This hub joins the right arm unit of an exoskeleton to its shoulder link. The arm's housing tilts on it to three angles, 30 degrees apart. 200 a year.

Datum: the tilt axis at the housing's mid-plane; x forward, y up, z outward.
- The housing is 21.8 thick, centred, with a 16 mm bore. An M6 × 12 countersunk screw holds a cap outside it.
- The housing's lock pin is 5 mm, at 17.5 radius and 30 degrees above forward in the middle setting. Locked it reaches z −15.5, drawn z −12. It must never pass the end settings.
- The link's tongue enters from the inner side: 19 wide (x), 11 high, 17.5 long. Corners are 2.6 in radius, but 5.5 at the top front. Its shoulder meets the hub at z −42.
- A 4 mm sprung button stands 4.1 out of the tongue's rear face, 9 from the shoulder, with a 45 degree cone 1.6 long. A fingertip must free it.

The arm turns the hub with 17 N m about z.

Flange, drum and socket are one piece of 6061-T6, so no joint lies in the load path. It is turned from a slug, then milled from both ends, and from the rear for the dish and the button's hole.

The drum is 15.94 mm across and ends at z 11. That leaves the housing 0.1 of play on each side, however tight the cap's M6 screw is.

The flange is 46 across and 5 thick. Three 5.1 mm holes take the lock pin: 17 N m / 17.5 mm = 1.0 kN on about 2.5 × 5 mm of wall, some 78 MPa. A groove 1.5 deep joins them. The drawn pin still reaches 1 mm into it, so its ends stop the tilt.

The socket block, 24.5 × 17 outside, copies the tongue with 0.1 play all round. Its one rounder corner refuses the other arm.

In the rear wall a dish 1.5 deep surrounds the button's hole. A fingertip on its floor leaves only the button's cone in the wall, and a pull on the arm then cams it in.

The model, in build123d:

```python
"""Right angle hub."""

import math
from functools import cache
from build123d import *

TONGUE_W, TONGUE_H, TONGUE_L, TONGUE_R, RELEASE_AT = 19, 11, 17.5, 2.6, 9
TONGUE_KEY = 5.5  # one rounder corner lets only the right arm in, the right way up
LOCK_HOLE = 5.1
DISH_R, DISH_DEEP = 7.94, 1.5  # a fingertip's room round the release button
HEAD_R = 23
HALF_T = 10.9
HUB_FLANGE, SOCKET_L, SOCKET_W, SOCKET_H = 5, 26, 24.5, 17
HUB_DRUM, HUB_TAP, HUB_GROOVE = 16, 12, 1.5
ANGLE_LOCK_R, ANGLE_LOCK_AT, ANGLE_STEP = 17.5, 30, 30


def sin(angle):
    return math.sin(math.radians(angle))


def cos(angle):
    return math.cos(math.radians(angle))


def polar(radius, angle, about=(0, 0)):
    return (about[0] + radius * cos(angle), about[1] + radius * sin(angle))


LOW, HIGH = (Align.CENTER, Align.CENTER, Align.MIN), (Align.CENTER, Align.CENTER, Align.MAX)


def bore(spots, d, depth, mouth=0, far_mouth=0):
    """Holes that run down from each spot, with a 90 degree countersink of that diameter at either end."""
    with Locations(*spots):
        Cylinder(d / 2, depth, align=HIGH, mode=Mode.SUBTRACT)
        if mouth:
            Cone(d / 2, mouth / 2, (mouth - d) / 2, align=HIGH, mode=Mode.SUBTRACT)
        if far_mouth:
            with Locations((0, 0, -depth)):
                Cone(far_mouth / 2, d / 2, (far_mouth - d) / 2, align=LOW, mode=Mode.SUBTRACT)


def at_z(spots, z, facing=Location()):
    return [Pos(x, y, z) * facing for x, y in spots]


def outline(corners, radius=0, mode=Mode.ADD):
    """A polygon in the open sketch; a corner's third number is its own radius."""
    turn = sum(a[0] * b[1] - b[0] * a[1] for a, b in zip(corners, [*corners[1:], corners[0]]))
    corners = corners if turn > 0 else corners[::-1]
    face = Face(Wire.make_polygon([c[:2] for c in corners]))
    for c in corners:
        if r := c[2] if len(c) > 2 else radius:
            face = face.fillet_2d(r, [min(face.vertices(), key=lambda v: math.dist((v.X, v.Y), c[:2]))])
    add(face, mode=mode)


def keyed_section(play=0):
    """The tongue of a link, or with play its socket: x forward, y up."""
    w, h = TONGUE_W / 2 + play, TONGUE_H / 2 + play
    outline([(-w, -h), (w, -h), (w, h, TONGUE_KEY), (-w, h)], TONGUE_R)


@cache
def make_right_angle_hub():
    """The detachment bracket: socket, index flange and the drum on which the housing tilts; z outward."""
    face = -HALF_T - 0.1
    mouth = face - HUB_FLANGE - SOCKET_L
    with BuildPart() as hub:
        with Locations((0, 0, face)):
            Cylinder(HEAD_R, HUB_FLANGE, align=HIGH)
            chamfer(hub.edges().group_by(Axis.Z)[0], 1)
            Cylinder(HUB_DRUM / 2 - 0.03, -2 * face, align=LOW)
        chamfer(hub.edges().group_by(Axis.Z)[-1], 0.5)
        with BuildSketch(Plane.XY.offset(mouth)):
            RectangleRounded(SOCKET_W, SOCKET_H, 4)
        extrude(amount=SOCKET_L)
        with BuildSketch(Plane.XY.offset(mouth)):
            keyed_section(0.1)
        extrude(amount=TONGUE_L + 0.5, mode=Mode.SUBTRACT)
        with BuildSketch(Plane.XY.offset(face)):  # the drawn pin stays in this groove, which ends the tilt
            SlotArc(Edge.make_circle(ANGLE_LOCK_R, start_angle=ANGLE_LOCK_AT - ANGLE_STEP, end_angle=ANGLE_LOCK_AT + ANGLE_STEP), LOCK_HOLE + 0.1)
        extrude(amount=-HUB_GROOVE, mode=Mode.SUBTRACT)
        bore(at_z([polar(ANGLE_LOCK_R, ANGLE_LOCK_AT + k * ANGLE_STEP) for k in (-1, 0, 1)], face), LOCK_HOLE, HUB_FLANGE)
        bore([(0, 0, -face)], 6, HUB_TAP)  # M6
        with Locations(Pos(DISH_DEEP - DISH_R - SOCKET_W / 2, 0, mouth + RELEASE_AT)):
            Sphere(DISH_R, mode=Mode.SUBTRACT)
        bore([Pos(-SOCKET_W / 2, 0, mouth + RELEASE_AT) * Rot(0, -90, 0)], 4.1, 4)
    return hub.part


result = make_right_angle_hub()
```
